We need a small door for the rear panel of a robot arm. It closes a window and carries the encoder battery board, so that the cell comes out with it.

Measure from the window's centre, x across and y up.
- Window: 77 wide, 44 high. A 1.2 mm rubber gasket, squeezed to 1 mm, lies round it.
- Panel: M3 nuts at x ±45, y −19 and +17.
- Board: 76 × 38 mm, on four press-in M3 standoffs with 4.2 mm shanks, at x ±34.5, y −13 and +17. It must pass through the window.
- Panel screw heads, 7.6 mm across, stand at (±54, 13) and (±22, 31). Keep clear of them.

Coolant may splash it. The load is only the board and one AA cell. 500 a year.

This is a flat lid with eight holes, so I cut it by laser from 2 mm DC01 sheet and paint it. The sheet has to stay flat between screws 90 mm apart while it squeezes a soft gasket, and it has to grip the standoffs.

The outline is 99 by 55.5 mm with 4 mm corners. It reaches 49.5 mm to each side and 26.5 mm up, which leaves 0.7 mm to the panel's screw heads. The gasket gets a land 11 mm wide at the sides, 7 mm below and 4.5 mm above. The top is the narrowest place, and the screw heads there allow no more.

The four screw holes are 3.4 mm, for M3 with play. The standoff holes are drilled to 4.2 mm after cutting, because a pressed shank needs a truer hole than the laser leaves.

CAD program (OpenSCAD, mm):

```openscad
// Battery hatch. y counts from the arm's foot, so the window's centre lies at x = 0, y = 169. The face on z = 0 lies on the gasket.

$fn = 96;

eps = 0.01;

CLEAR = 3.4;

PANEL_T = 2;
BOARD_Z = 171;
BOARD_SCREWS = [for (x = [34.5, -34.5], y = [15, -15]) [x, y]];
STANDOFF = 4.2;
HATCH = [-49.5, 49.5, 140, 195.5, 4];
HATCH_SCREWS = [for (z = [150, 186], side = [1, -1]) [side * 45, z]];

// The outline of a rectangle with round corners.
module rect(x0, x1, y0, y1, r) {
    translate([x0 + r, y0 + r])
        offset(r = r)
            square([x1 - x0 - 2 * r, y1 - y0 - 2 * r]);
}

module holes(spots, d) {
    for (spot = spots)
        translate([spot[0], spot[1], -eps])
            cylinder(d = d, h = PANEL_T + 2 * eps);
}

difference() {
    linear_extrude(height = PANEL_T)
        rect(HATCH[0], HATCH[1], HATCH[2], HATCH[3], HATCH[4]);

    holes(HATCH_SCREWS, CLEAR);

    // standoffs
    translate([0, BOARD_Z, 0])
        holes(BOARD_SCREWS, STANDOFF);
}
```
